- Main frame of a palm-sized folding quadcopter. Millimetres: x from the mid-plane, nose −y, z up.
- Front arms: pivots (±22, −36.5), roots z 41.2–53, bore 5.2, on 0.5 washers. Open 27.5° noseward, fold 107.5° back.
- Rear arms: pivots (±19.5, 38.3) on the belly cover's posts, roots z 17.2–29. Open 31° tailward, fold 111.5° forward.
- Battery: 28.1 wide, slides in at the tail (y 49.5) on z 34. Its latch hangs to z 29.2 within x ±7.3.
- Camera yoke: seats z 46.7, screws (±15.9, −70.3).
- Top shell: screws at the front pivots and (±23, −59); its rear bosses, 3.2 across, come down over the rear pivots to z 29.1.
- Front detent spring: screws (±9.2, −53), seat z 49.3.
- Belly cover: screws (±11.5, −31).
- Battery cage: screws (±9.7, −14.8), (±17.7, 45.6); pegs 1.2 x 3 at (±15, 43.6).
- Battery contacts: 13 wide, back at y −16, to be backed against the battery's push.
- Nose fascia: rear edge at y −78.8; its lamp board's front at y −77.3.
- Antenna: 1.2 across, 31 long, lies across the nose at y −62.5, z 51.
- Each arm: 0.3 N m against either stop; 5 N upward 68 from its pivot.
- 200,000 a year.

The frame has to hold four arms, a battery and a camera in one piece, so it is moulded in ABS. The chin leans 25.6° from the mould's draw, so the two halves shut on each other through its slots and no slide is needed.

The deck is only 0.9 mm thick. A 24.4 x 57 mm window in it lets the battery's latch hang through and saves about 1.3 g. The pack still rides on nearly 2 mm of deck along each side.

The front arms turn on hollow 5 mm posts that also take the shell screws. An open arm meets its stop 6 to 8.3 mm from the pivot, so 0.3 N m becomes 42 N. A 12.5 mm post held at both ends then sees about 12 MPa.

Rings 7.4 mm across bear on the rear roots from above. A 2 mm web under the deck ties each rear open stop to its ring, so the stop doesn't stand alone on the thin deck.

The model, in FreeCAD:

```python
"""Lower body."""

import math
import FreeCAD as App
import Part
from FreeCAD import Vector

SIDES = (1, -1)  # left, right
WALL, DRAFT, PIN_DRAFT, PLAY = 0.9, 0.7, 0.6, 0.1
SHUT_OFF, INSIDE_ROUND = 3.5, 0.5  # lean of the edges at which the mould's halves shut; radius in the corners between walls
FAR = 120  # reach of a cut that goes right through
LEAD_IN = 0.4  # chamfer on posts, pegs, spigots and the mouths that take them
PILOT, CLEARANCE, COUNTERBORE, BOSS, POST = 1.1, 1.6, 3.0, 3.2, 5.0
ARM_LENGTH, ARM_DEPTH, ARM_ROOT_HALF, ARM_TIP_HALF = 63, 11.8, 5.3, 4.3
FRONT_PIVOT = (22, -36.5)
FRONT_TOP = 53
FRONT_OPEN = -27.5
REAR_PIVOT = (19.5, 38.3)
REAR_TOP = 29
REAR_OPEN = 31
HUB_R = 3.7
POD_R = 8.8
SHIM = 0.5
STOP_FACE = (6, 8.3)  # an open arm lies on its stop between these distances from the pivot
FRONT_SPRING = (9.2, -53, 49.3)
FLANK, TAIL, DECK = 17.2, 49.5, 34
LAMP, LAMP_FACET, LAMP_TURN = (22, 56), -84, 15
NOSE = [(0, -92, 90), (15.4, -90.8, 3), *[(x, LAMP_FACET + (x - LAMP[0]) * math.tan(math.radians(LAMP_TURN)), r) for x, r in ((18, 2), (32, 0))]]
TRAY = [(-94, 27.3, 52.5, 5.4), (-82, 27.8, 49.5, 5.4), (-66, 28.6, 45.4, 5.4), (-48, 28.8, 40.1, 4.4), (-31, 28, 36, 3), (-5, 28, 30, 3)]
TRAY_END = [(32, -37.5), (23.5, -28.6, 3), (18.3, -28.2), (20.9, -15.9, 1), (17.2, -9.8, 6), (15.5, -6)]  # in plan: round the root, and along a folded arm
EAR = [(15, 16.5), (21.7, 27.6, 8), (25.9, 34, 6), (25.9, 42.5, 8), (23.7, TAIL - 0.3, 2)]
EAR_UNDER = 31
SHELF, SHELF_FROM, SHELF_TO = FRONT_TOP - ARM_DEPTH - PLAY - SHIM, -45.7, -27.6  # the front roots turn on it
SEAM_FRONT = [(-100, 57.6), (SHELF_FROM - 0.7, 49.6)]  # side views: y, z
SEAM_REAR = [(-24, 56.2), (-16.9, 56.2), (-15.8, SHELF), (-9, SHELF), (20, DECK), (70, DECK)]
LOW_SEAM = [*SEAM_FRONT, (SHELF_FROM, SHELF), (SHELF_TO, SHELF), (SHELF_TO + 1.1, 56.2), *SEAM_REAR]
CAMERA_BAY, BAY_ROOF = [(18.6, -95), (18.6, -63), (16, -52), (16, -46.5)], [(-100, 52.3), (-40, 43.1)]  # between the tray's two keels: half plan and side view
CHIN = [(-34.9, 13), (-55, 55)]
CHIN_VENTS, CHIN_VENT_PITCH, CHIN_VENT = 10, 2.9, (1.7, 24.5, 37)  # width, from, to
LEAD_WINDOW = (8.4, 38.2, 42)  # in the chin, for the camera's plug: width, from, to
SIDE_VENTS = [(-29.5, 3, 2.2), (-24.5, 3.4, 2.6), (-18.5, 1.6, 4.5)]  # y, length, height over the rim
SIDE_WALL, HULL_WALL, DECK_FRONT = 1.15, 1.35, -35  # upright walls of both shells, and the shelf; the hull under the deck
BELLY, BELLY_RIM = [(-60, 24), (4, 15.2), (70, 15.2)], 1.4
BELLY_EAR = [(FLANK - 0.25, 24.9), (21.5, 28.3, 6), *EAR[2:]]
VENT_W, VENT_PITCH = 3.1, 4.3  # slots under the nose
RECESS = (23, 47.9)  # the rear root's opening in the flank
CHEEK = [(FLANK - 0.3, RECESS[0] - 0.5), (15.3, 31.2), (14.2, 31), (FLANK - HULL_WALL - 0.1, RECESS[0] - 0.5)]  # its front wall, the folded stop
WING = [(23.4, TAIL - 0.5, 1), (15.5, TAIL - 0.5), (15.5, 47.2), (20.4, 47.2)]  # carries the open stop of a rear arm
STOP_WEB = (2, 9.6, 69, REAR_TOP + 0.4)  # ties that stop to the thrust ring: thickness, reach and angle from the pivot, underside z
STOP_PAD = [(28.3, -47.6), (25.4, -46.4)]  # backs the open stop of a front arm
DECK_WINDOWS = [(0, -23, 27, 8.4), (0, -28, 16, 10), (0, 18, 24.4, 57)]  # x, y, width, length
NOSE_VENTS = [(-71, 12, 6), (-57.5, 12, 3)]  # let air in over the camera: y, length, count
NOSE_SCREW, BELLY_SCREW = (23, -59, 52), (11.5, -31, 28)  # x, y, top of the post
FASCIA_BACK = -78.8
BAND_UNDER, BAND_ACROSS = [(-100, 58.6), (-80, 51.2)], [(21.2, 45), (14.2, 57), (14.2, 65)]  # the band between the lamps is cut back underneath
LAMP_BOARD_Y = -77.3
GATE_NOTCH = (3.6, 1.2)  # in the tray's front edge, for the vestige of the fascia's gate
TILT_AXIS = (-70.3, 37.2)
YOKE_TOP = 9.5
YOKE_SCREW = (15.9, 0)  # x, y from the tilt axis
PACK_FRONT = -11.1
BAY_HALF = 14.25
BAY_LEAD_IN = 0.7
LATCH_HALF = 5
LATCH_UNDER = 30.4
KEY_X = LATCH_HALF + 1.8
KEY_W = 1
CONTACT_Z, CONTACT_BLOCK, CONTACT_Y = 40.3, (13, 3.8, 7), PACK_FRONT - WALL - 2 * PLAY
CAGE_LUG = (9.7, -14.8)
CAGE_REAR_LUG = (17.7, 45.6)
CAGE_PEG = (15, 43.6)
PEG = (1.2, 3)
ANTENNA = (1.2, 31)
ANTENNA_AT, SADDLE_X = (-62.5, 51), 9  # the radio's whip lies across the nose in two saddles, clear of copper and cell: y, z


def tan(angle):
    return math.tan(math.radians(angle))


def polar(radius, angle, about=(0, 0)):
    return about[0] + radius * math.cos(math.radians(angle)), about[1] + radius * math.sin(math.radians(angle))


def level(z):
    """The plane at height z, as a function from plan to space."""
    return lambda u, v: Vector(u, v, z)


def facing(y):
    """The plane across the aircraft at y, with x and z as its axes."""
    return lambda u, v: Vector(u, y, v)


def beside(x):
    """The plane along the aircraft at x, with y and z as its axes."""
    return lambda u, v: Vector(x, u, v)


def pair(shape, x, y):
    """Copies of a shape on the left and on the right."""
    return [shape.translated(Vector(side * x, y, 0)) for side in SIDES]


def whole(half):
    """A plan from its left half, nose first."""
    return [*half, *[(-c[0], *c[1:]) for c in reversed(half) if c[0]]]


def oblong(width, length, radius=0, at=(0, 0)):
    return [(at[0] + u * width / 2, at[1] + v * length / 2, radius) for u, v in ((1, -1), (1, 1), (-1, 1), (-1, -1))]


def outline(corners, plane, inset=0):
    """A wire through corners (u, v) or (u, v, radius), drawn smaller by inset."""
    if sum(a[0] * b[1] - b[0] * a[1] for a, b in zip(corners, [*corners[1:], corners[0]])) < 0:
        corners = corners[::-1]
    points, arcs = [Vector(c[0], c[1], 0) for c in corners], []
    for k, corner in enumerate(corners):
        before, after = (points[k] - points[k - 1]).normalize(), (points[(k + 1) % len(points)] - points[k]).normalize()
        turn = math.atan2(before.cross(after).z, before.dot(after))
        inward = Vector(-before.y - after.y, before.x + after.x, 0).normalize()
        tip = points[k] + inward * (inset / math.cos(turn / 2))
        radius = max(corner[2] - math.copysign(1, turn) * inset, 0.2) if len(corner) > 2 and corner[2] else 0
        run, rise = radius * math.tan(abs(turn) / 2), math.copysign(radius * (1 / math.cos(turn / 2) - 1), turn)
        arcs.append([plane(p.x, p.y) for p in ((tip - before * run, tip + inward * rise, tip + after * run) if radius else (tip,))])
    edges = []
    for arc, following in zip(arcs, [*arcs[1:], arcs[0]]):
        if len(arc) == 3:
            edges.append(Part.Arc(*arc).toShape())
        edges.append(Part.LineSegment(arc[-1], following[0]).toShape())
    return Part.Wire(edges)


def drafted(corners, z0, z1, inset=0, draft=DRAFT, plane=level):
    """A wall that narrows from z0 to z1."""
    return Part.makeLoft([outline(corners, plane(z0), inset), outline(corners, plane(z1), inset + abs(z1 - z0) * tan(draft))], True, True)


def upright(corners, z, tall, inset=0):
    """A plan extruded upward from z."""
    return Part.Face(outline(corners, level(z), inset)).extrude(Vector(0, 0, tall))


def across(corners, wide=2 * FAR, x=0):
    """A side view extruded across the aircraft, centred on x."""
    return Part.Face(outline(corners, beside(x - wide / 2))).extrude(Vector(wide, 0, 0))


def pin(d, root, tip, draft=PIN_DRAFT):
    """A drafted boss or core pin, d across at its tip."""
    wide, narrow = d / 2 + abs(tip - root) * tan(draft), d / 2
    start = Vector(0, 0, min(root, tip))
    if not draft:
        return Part.makeCylinder(narrow, abs(tip - root), start)
    return Part.makeCone(*((wide, narrow) if root < tip else (narrow, wide)), abs(tip - root), start)


def spigot(d, root, tip, lead_in=LEAD_IN):
    """A pin with a chamfer at its tip."""
    body = pin(d, root, tip)
    return body.makeChamfer(lead_in, [e for e in body.Edges if abs(e.CenterOfMass.z - tip) < 1e-4])


def funnel(d, mouth, depth):
    """The chamfer at the mouth of a hole; depth is negative downward."""
    return pin(d - 2 * PLAY, mouth, mouth + depth + math.copysign(PLAY, depth), 45)


def under(line, lift=0):
    """All that lies under a line of the side view."""
    return across([*[(u, z + lift) for u, z in line], (line[-1][0], -FAR), (line[0][0], -FAR)])


def height(line, u):
    (u0, z0), (u1, z1) = next((a, b) for a, b in zip(line, line[1:]) if u <= b[0])
    return z0 + (z1 - z0) * (u - u0) / (u1 - u0)


def blended(rows, count):
    """Rows at even steps, on curves through the given ones that never overshoot."""
    steps = [math.hypot(b[0] - a[0], max(abs(v - u) for u, v in zip(a[1:], b[1:])) / 2) for a, b in zip(rows, rows[1:])]
    rates = [[(v - u) / h for u, v in zip(a, b)] for a, b, h in zip(rows, rows[1:], steps)]
    slopes = [rates[0], *([2 * p * q / (p + q) if p * q > 0 else 0 for p, q in zip(a, b)] for a, b in zip(rates, rates[1:])), rates[-1]]
    out = []
    for i in range(count):
        s, k = sum(steps) * i / (count - 1), 0
        while k < len(steps) - 1 and s > steps[k]:
            s, k = s - steps[k], k + 1
        t, h = s / steps[k], steps[k]
        out.append([(1 + 2 * t) * (1 - t) ** 2 * a + t * (1 - t) ** 2 * h * p + t * t * (3 - 2 * t) * b + t * t * (t - 1) * h * q
                    for a, b, p, q in zip(rows[k], rows[k + 1], slopes[k], slopes[k + 1])])
    return out


def keel(wall=0):
    """The tray's rounded section, which deepens from the lamps to the front hinges."""
    more = wall * (SIDE_WALL / WALL - 1.07)  # its upright sides are thicker than its floor
    sections = [outline(whole([(half - (55 - z) * tan(DRAFT) - more, z, radius), (half + 10 * tan(DRAFT) - more, 65)]), facing(y), wall * 1.07) for y, half, z, radius in blended(TRAY, 14)]
    return Part.makeLoft(sections, True, False, False, 8)


def camera_bay(wall=0):
    """The hollow between the keels, in which the camera hangs."""
    bay = drafted(whole(CAMERA_BAY), 37, 55, -wall * SIDE_WALL / WALL - 10 * tan(SHUT_OFF), SHUT_OFF)
    return bay.common(under(BAY_ROOF, wall * 1.02))


def tray_form(wall=0):
    """The shallow tray under the canopy, or with wall the room in it, which is open at the nose."""
    plan, side = whole([*([(NOSE[-1][0], -FAR)] if wall else NOSE), *TRAY_END]), wall * SIDE_WALL / WALL
    form = drafted(plan, 58, SHELF - SIDE_WALL + side, side + 0.12)
    return form.common(keel(wall)).cut(camera_bay(wall))


def hull_form(wall=0):
    """The hull with its slanted chin, or with wall the room that the upper mould half forms in it."""
    plan = whole([(FLANK, -60), (FLANK, TAIL, 2.6)])
    top = 59 if wall else 57
    form = drafted(plan, top, 13, wall - (top - 37) * tan(DRAFT))
    return form.cut(across([*[(y + wall, z) for y, z in CHIN], (-FAR, 55), (-FAR, 0), (CHIN[0][0], 0)]))


def hold_form():
    """The room under the deck."""
    top = DECK - WALL
    hold = drafted(whole([(FLANK, DECK_FRONT - 3 - HULL_WALL), (FLANK, TAIL - 0.15, 2.6)]), 12, top, HULL_WALL - 0.14, 0.55)
    rims = [e for e in hold.Edges if abs(e.CenterOfMass.z - top) < 1e-3 and e.CenterOfMass.y > DECK_FRONT]  # all but the front one
    return hold.makeFillet(INSIDE_ROUND, rims)


def deck_form():
    """All that lies under the deck's top, behind its leaning front edge."""
    return under([(DECK_FRONT - DECK * tan(SHUT_OFF), 0), (DECK_FRONT, DECK), (FAR, DECK)])


def recess_form():
    """The openings in both flanks for the rear roots."""
    return across([(RECESS[0] - 0.1, 10), (RECESS[1] + 0.1, 10), (RECESS[1] - 0.15, EAR_UNDER), (RECESS[0] + 0.15, EAR_UNDER)])


def bay_sill():
    """The chamfer on the deck's rear edge, and the notch that lets the pack's keels and latch through."""
    edge = [(TAIL - BAY_LEAD_IN - 1, DECK + 1), (TAIL + 0.5, DECK - BAY_LEAD_IN - 0.5), (TAIL + 0.5, DECK + 1)]
    half, low = KEY_X + KEY_W / 2 + 0.4, LATCH_UNDER - 0.15
    notch = [(-half, low), (half, low), (half + 0.2, DECK + 1), (-half - 0.2, DECK + 1)]
    return [across(edge, 2 * BAY_HALF + 0.4), Part.Face(outline(notch, facing(TAIL - 5))).extrude(Vector(0, 20, 0))]


def chin_slot(x, wide, low, high):
    inner = [(z, y + 1.8) for y, z in CHIN]
    profile = [(height(inner, z) - through, z) for z, through in ((low, 0), (high, 0), (high, 4), (low, 4))]
    return across(profile, wide, x)


def chin_vents():
    return [*[chin_slot((k - (CHIN_VENTS - 1) / 2) * CHIN_VENT_PITCH, *CHIN_VENT) for k in range(CHIN_VENTS)], chin_slot(0, *LEAD_WINDOW)]


def vent_slots(rows, z, tall):
    return [upright(oblong(VENT_W, length, 1, ((k - (count - 1) / 2) * VENT_PITCH, y)), z, tall) for y, length, count in rows for k in range(count)]


def beam_half(x):
    """Half an arm's width at its lower edge, so far from the pivot."""
    return ARM_ROOT_HALF + (ARM_TIP_HALF - ARM_ROOT_HALF) * x / (ARM_LENGTH - POD_R)


def stop_face(front, z):
    """Two points in plan on the flank of an open left arm, at that height."""
    pivot, top, angle, hand = (FRONT_PIVOT, FRONT_TOP, FRONT_OPEN, -90) if front else (REAR_PIVOT, REAR_TOP, REAR_OPEN, 90)
    return [polar(beam_half(x) - (z - top + ARM_DEPTH) * tan(DRAFT), angle + hand, polar(x, angle, pivot)) for x in STOP_FACE]


def canopy_socket():
    """The hole through the deck for one of the canopy's rear bosses."""
    return pin(BOSS + 0.2, DECK + 1, REAR_TOP - 1).fuse(funnel(BOSS + 0.3, DECK, -2 * LEAD_IN))


def band_cut():
    """What is cut away under the band between the lamps."""
    (y0, z0), (y1, z1) = BAND_UNDER
    cut = across([(y0, z0), (y1, z1), (y1, 46), (y0, 46)])
    return cut.common(drafted(whole(BAND_ACROSS), y0 - 2, y1 + 2, -(y1 - y0 + 2) * tan(SHUT_OFF), SHUT_OFF, facing))


def screw_well(root, top):
    """The counterbore and hole in a hollow post."""
    return pin(COUNTERBORE, root, top - WALL).fuse(pin(CLEARANCE, top - WALL, top + 1, 0))


def pilot(mouth, depth):
    """The hole for a thread-forming screw; depth is negative downward."""
    return pin(PILOT, mouth, mouth + depth, 0)


def side_vents():
    slots = [(y, length, height(BELLY, y) + BELLY_RIM + high) for y, length, high in SIDE_VENTS]
    return [across([(y - length / 2 - 0.3, 12), (y + length / 2 + 0.3, 12), (y + length / 2, top, 0.5), (y - length / 2, top, 0.5)])
            for y, length, top in slots]


yoke_y, yoke_top = TILT_AXIS[0], TILT_AXIS[1] + YOKE_TOP
room = hull_form(SIDE_WALL).cut(deck_form())
rims = [e for e in room.Edges if abs(e.CenterOfMass.z - DECK) < PLAY and e.CenterOfMass.y > DECK_FRONT + 1]  # all but the front one
room = room.makeFillet(INSIDE_ROUND, rims)

tray = tray_form()
body = hull_form().fuse([tray, drafted(whole(EAR), DECK, EAR_UNDER, 0.05, 2)])
body = body.cut([room, hold_form(), tray_form(WALL), recess_form(), band_cut()])
body = body.cut(drafted(whole([(15, RECESS[0] + 0.5), *BELLY_EAR[1:-1], (23.7, TAIL - 1.1, 2)]), EAR_UNDER - 1, DECK - WALL, 1.15))
body = body.common(under(LOW_SEAM))
for side in SIDES:
    body = body.fuse(drafted([(side * c[0], *c[1:]) for c in (*WING, *stop_face(False, DECK - 0.5))], DECK - 0.5, 13))
    body = body.fuse(drafted([(side * x, y) for x, y in CHEEK], DECK - 0.5, 13, -0.1, 0.55))
body = body.cut(under(BELLY, BELLY_RIM))
body = body.cut([*chin_vents(), *side_vents(), *bay_sill()])
for x, y, width, length in DECK_WINDOWS:
    body = body.cut(upright(oblong(width, length, 2, (x, y)), DECK - 2, 3))
body = body.cut(vent_slots(NOSE_VENTS, 44.5, 6))

thick, reach, angle, underside = STOP_WEB
web = [polar(across_web * thick / 2, angle + 90, polar(along, angle, REAR_PIVOT)) for along, across_web in ((0, 1), (0, -1), (reach, -1), (reach, 1))]
for side in SIDES:
    body = body.fuse(drafted([(side * x, y) for x, y in web], DECK - 0.5, underside))
# thrust rings over the rear roots
body = body.fuse(pair(pin(2 * HUB_R, DECK - 0.5, REAR_TOP + PLAY), *REAR_PIVOT))
body = body.cut(pair(canopy_socket(), *REAR_PIVOT))

# the front arms' open stops, which meet each flank at its lower edge
foot = SHELF - 0.5
for side in SIDES:
    corners = (*stop_face(True, 2 * (FRONT_TOP - ARM_DEPTH) - foot), *STOP_PAD)
    stop = drafted([(side * x, y) for x, y in corners], foot, SEAM_FRONT[1][1] - PLAY)
    body = body.fuse(stop.common(tray))

post_room = keel(WALL / 2)
for x, y, top in ((*FRONT_PIVOT, FRONT_TOP + PLAY), NOSE_SCREW):  # hollow posts for the shell screws
    body = body.fuse([post.common(post_room) for post in pair(spigot(POST, SHELF - 0.5, top), x, y)])
    body = body.cut(pair(screw_well(SHELF - 2, top), x, y))
body = body.fuse(pair(pin(BOSS, 45.3, FRONT_SPRING[2]), *FRONT_SPRING[:2]))
body = body.cut(pair(pilot(FRONT_SPRING[2], -3.2), *FRONT_SPRING[:2]))
for x, y, tip in (BELLY_SCREW, (*CAGE_LUG, DECK - 4), (*CAGE_REAR_LUG, DECK - 4)):  # bosses under the deck
    body = body.fuse(pair(pin(BOSS, DECK - 0.5, tip), x, y))
    body = body.cut(pair(pilot(tip, 7), x, y))
body = body.cut(pair(upright(oblong(*PEG), DECK - 2, 3, -PLAY), *CAGE_PEG))

contact_back = CONTACT_Y - CONTACT_BLOCK[1]
body = body.fuse(drafted(oblong(CONTACT_BLOCK[0], 1.4, at=(0, contact_back - 0.75)), DECK - 0.5, CONTACT_Z + 2))  # backs the battery contacts
body = body.fuse(drafted(oblong(14, 1.3, at=(0, (LAMP_BOARD_Y + FASCIA_BACK) / 2)), 49.5, 53.6))  # the fascia and its board straddle this rib
body = body.cut(upright(oblong(GATE_NOTCH[0], 2 * GATE_NOTCH[1] - PLAY, 0.5, (0, BAND_UNDER[1][0])), 48, 3))
# seats for the camera yoke
body = body.fuse(pair(drafted(oblong(6, 7, 1), 48.4, yoke_top, 0, 2), 16.3, yoke_y))
for hole in (pin(COUNTERBORE + 0.1, 52, yoke_top + 1.6), pin(CLEARANCE, 45, 52, 0)):
    body = body.cut(pair(hole, YOKE_SCREW[0], yoke_y + YOKE_SCREW[1]))
# for the antenna
saddle = drafted(oblong(1.3, ANTENNA[0] + 2.2), 47.1, ANTENNA_AT[1])
groove = Part.makeCylinder((ANTENNA[0] + 0.05) / 2, 2, Vector(-1, 0, ANTENNA_AT[1]), Vector(1, 0, 0))
body = body.fuse(pair(saddle, SADDLE_X, ANTENNA_AT[0]))
body = body.cut(pair(groove, SADDLE_X, ANTENNA_AT[0]))

result = body.removeSplitter()
Part.show(result)
```
